Design the part that holds an upright slide on the moving platform of a level one. Datum: the middle of the platform's top, x toward the upright slide.

- Platform: M3 threads at x ±15, y ±9.5; 2 mm dowels at x ±15, y 0, standing 3 mm out. Cap heads are 5.5 in diameter.
- Upright slide: flat back 36 wide, four M3 screws on 30 high × 19 wide, reaching 5.3 mm in. Two dowels on its centreline, 30 apart, reach 5 mm in.
- That slide extends 47 mm below its middle and 41 above. It hangs beside the level slide, whose side is at x 18, and must stay above z −21.5, where another slide lies beneath.
- Load: 1.9 kg, 41 mm in front of the upright slide's back, plus 0.4 kg for the slide. Sag shows directly as position error.
- Top no higher than z 80.
- 150 a year.

Sag counts here, not strength, so I want one solid piece without a bolted corner. At 150 a year it is milled from 6061 and left bare.

The foot is 6 mm thick. Its front screw heads end at x 17.75, so the upright starts at x 20. It is 8 mm thick, enough for the M3 threads and the 5 mm dowel holes, which puts the slide's back at x 28, 10 mm clear of the level slide.

The slide's middle must be above 47 − 21.5 = 25.5 mm. I set it at 28, for 2.5 mm of clearance below. The upright ends at 69, level with the slide's top.

The load bends the upright with about 18.6 N × 41 mm = 0.8 N m. An 8 mm rib from the back of the foot to the top stiffens the corner, and passes between the screws so that a key reaches them all. The foot has the hole pattern both ways round.

The part in CadQuery (millimetres):

```python
"""Z bracket."""

import cadquery as cq

LEAD_IN = 0.3
CLEAR = {1.6: 1.8, 2: 2.2, 2.5: 2.7, 3: 3.4}
BASE_Y = 18
BASE_EDGE = 0.3
PATTERN_LONG, PATTERN_SHORT = 30, 19  # M3 pattern of the platform, and of the upright slide's back
MOUNT_HOLES = [(i * PATTERN_LONG / 2, k * PATTERN_SHORT / 2) for i in (-1, 1) for k in (-1, 1)]
BASE_DOWELS = [(-PATTERN_LONG / 2, 0), (PATTERN_LONG / 2, 0)]  # the platform's dowels; the upright slide's are as far apart
PLATFORM_M3 = [(y, x) for x, y in MOUNT_HOLES]  # this and DOWEL_HOLES are the patterns turned by 90 deg, for the foot's other way round
DOWEL_HOLES = [(y, x) for x, y in BASE_DOWELS]
DOWEL_D = 2
DOWEL_L = 8
DOWEL_DEPTH = 5
DOWEL_LEAD_IN = 0.2
FOOT_BACK, FOOT_T, UPRIGHT_X, FACE_X, BRACKET_H, Z_CENTRE = -17.5, 6, 20, 28, 69, 28
RIB_W, RIB_FOOT, RIB_TOP, BRACKET_R = 8, -16, 14, 1.5
TOE_R = 2  # where the rib meets the foot
FACE_HOLES = [(y, Z_CENTRE + x) for x, y in MOUNT_HOLES]
FACE_DOWELS, FOOT_DOWEL_DEPTH = [(y, Z_CENTRE + x) for x, y in BASE_DOWELS], DOWEL_L - DOWEL_DEPTH + 0.5


def holes(body, plane, spots, d, depth):
    """Holes that run along the plane's normal, or against it if the depth is negative."""
    return body.copyWorkplane(plane).pushPoints(spots).circle(d / 2).cutBlind(depth)


def reamed(body, plane, spots, d, depth):
    """Blind holes for pins, with the drill's room beyond them."""
    body = holes(body, plane, spots, d, depth)
    return holes(body, plane, spots, d - 0.2, depth + (0.5 if depth > 0 else -0.5))


underside = cq.Workplane("XY")
foot_top = cq.Workplane("XY", origin=(0, 0, FOOT_T))
face = cq.Workplane("YZ", origin=(FACE_X, 0, 0))
smallest = cq.selectors.RadiusNthSelector(0)  # the mouths of the dowel holes

bracket = (
    cq.Workplane("XZ")
    .polyline([(FOOT_BACK, 0), (FACE_X, 0), (FACE_X, BRACKET_H), (UPRIGHT_X, BRACKET_H), (UPRIGHT_X, FOOT_T), (FOOT_BACK, FOOT_T)])
    .close()
    .extrude(BASE_Y, both=True)
    .edges("|Y")
    .edges(cq.selectors.NearestToPointSelector((UPRIGHT_X, 0, FOOT_T)))
    .fillet(BRACKET_R)
    .faces("<Y or >Y")
    .edges()
    .chamfer(BASE_EDGE)
)

rib = (
    cq.Workplane("XZ")
    .polyline([(RIB_FOOT, FOOT_T), (FOOT_BACK, FOOT_T), (FOOT_BACK, 0), (UPRIGHT_X, 0), (UPRIGHT_X, BRACKET_H), (RIB_TOP, BRACKET_H)])
    .close()
    .extrude(RIB_W / 2, both=True)
    .edges("|Y")
    .edges(cq.selectors.NearestToPointSelector((RIB_FOOT, 0, FOOT_T)))
    .fillet(TOE_R)
)
bracket = bracket.union(rib)

bracket = (
    bracket.copyWorkplane(foot_top)
    .pushPoints(MOUNT_HOLES + PLATFORM_M3)
    .cskHole(CLEAR[3], CLEAR[3] + 2 * DOWEL_LEAD_IN, 90, FOOT_T)
    .copyWorkplane(foot_top)
    .pushPoints(DOWEL_HOLES)
    .cskHole(DOWEL_D, DOWEL_D + 2 * DOWEL_LEAD_IN, 90, FOOT_T)
)
bracket = reamed(bracket, underside, BASE_DOWELS, DOWEL_D, FOOT_DOWEL_DEPTH)
bracket = bracket.faces("<Z").edges("%CIRCLE").edges(smallest).chamfer(LEAD_IN)

bracket = reamed(bracket, face, FACE_DOWELS, DOWEL_D, -DOWEL_DEPTH)
bracket = bracket.faces(">X").edges("%CIRCLE").edges(smallest).chamfer(LEAD_IN)
bracket = holes(bracket, face, FACE_HOLES, 3, UPRIGHT_X - FACE_X)

result = bracket
```
